Between the motor and the sweeping roller of a floor robot runs a double gear on a fixed 2 mm steel pin, at about 2,600 rpm. Its neighbours are both acetal, module 0.7, 20 degrees. The motor's pinion has 14 teeth, shifted by +0.3 module, 22.4 mm from the pin; it lies 7.1 to 11.1 mm from the motor's face. The roller's gear has 30 teeth, shifted by -0.3, 15.4 mm from the pin, and lies from 2.0 to 6.8. The gear room leaves 1.9 to 11.4 along the pin. The roller must turn 7.65 times slower than the motor, and takes 0.3 N m when it jams. 100,000 a year.

The ratio and the two centre distances leave one pair of gears: 50 teeth toward the motor and 14 toward the roller. Both neighbours are acetal, and acetal on acetal wears and squeaks at the wheel's 4.8 m/s, so this one is PA6.

The jam decides the small gear. At the cluster 0.3 N m becomes 0.14, or 29 N on a 4.9 mm pitch radius. Over the 4.8 mm of shared width that is about 27 MPa at the tooth root, within what nylon takes for a short jam. Fourteen teeth would be undercut, so they are shifted by +0.3 module and the wheel by -0.3, which also keeps the centres standard.

The wheel is 3.8 mm wide and the whole gear 9.2 long, with 0.3 mm of float in its room. The 2.12 mm bore runs straight on the pin. Both sets of teeth are formed in the same mould half, so they run true to each other.

The model, in CadQuery:

```python
"""Roller cluster. The wheel's outer face lies on z = 0, which is 11.2 mm from the motor's face; z points toward the motor."""

import math
import cadquery as cq


def step(start, length, angle):
    return start[0] + length * math.cos(math.radians(angle)), start[1] + length * math.sin(math.radians(angle))


ROLLER_MODULE = 0.7
ROLLER_PINION = 14
ROLLER_WHEEL = 50
SHIFT, BACKLASH = 0.3, 0.16  # in modules
CASE_FLOOR = 1.6
END_PLAY = 0.3
SHORT_CASE = 11.4
PIN_D = 2


def gear_outline(workplane, module, teeth, shift):
    """Involute teeth, 20 degrees; one of them points along x."""
    pitch, pressure = module * teeth / 2, math.radians(20)
    base, root, tip = pitch * math.cos(pressure), pitch - module * (1.25 - shift), pitch + module * (1 + shift)
    middle = (root + tip) / 2

    def flank(radius, tooth, side):
        roll = math.acos(min(base / radius, 1))
        half = (math.pi / 2 + 2 * shift * math.tan(pressure) - BACKLASH / 2) / teeth + math.tan(pressure) - pressure - math.tan(roll) + roll
        return step((0, 0), radius, 360 * tooth / teeth + side * math.degrees(half))

    outline = workplane.moveTo(*flank(root, 0, -1))
    for tooth in range(teeth):
        if tooth:
            outline = outline.lineTo(*flank(root, tooth, -1))
        outline = (
            outline.threePointArc(flank(middle, tooth, -1), flank(tip, tooth, -1))
            .lineTo(*flank(tip, tooth, 1))
            .threePointArc(flank(middle, tooth, 1), flank(root, tooth, 1))
        )
    return outline.close()


wheel = (ROLLER_MODULE, ROLLER_WHEEL)
pinion = (ROLLER_MODULE, ROLLER_PINION)
face = 3.8
length = SHORT_CASE - CASE_FLOOR - 2 * END_PLAY
bore = PIN_D + 0.12

gear = gear_outline(cq.Workplane("XY"), *wheel, -SHIFT).extrude(face)
gear = gear.union(gear_outline(cq.Workplane("XY", origin=(0, 0, face)), *pinion, SHIFT).extrude(length - face))

# The bore runs on the pin and has a 0.3 mm lead-in at the wheel's outer face
result = gear.faces("<Z").workplane(origin=(0, 0, 0)).cskHole(bore, bore + 2 * 0.3, 90)
```
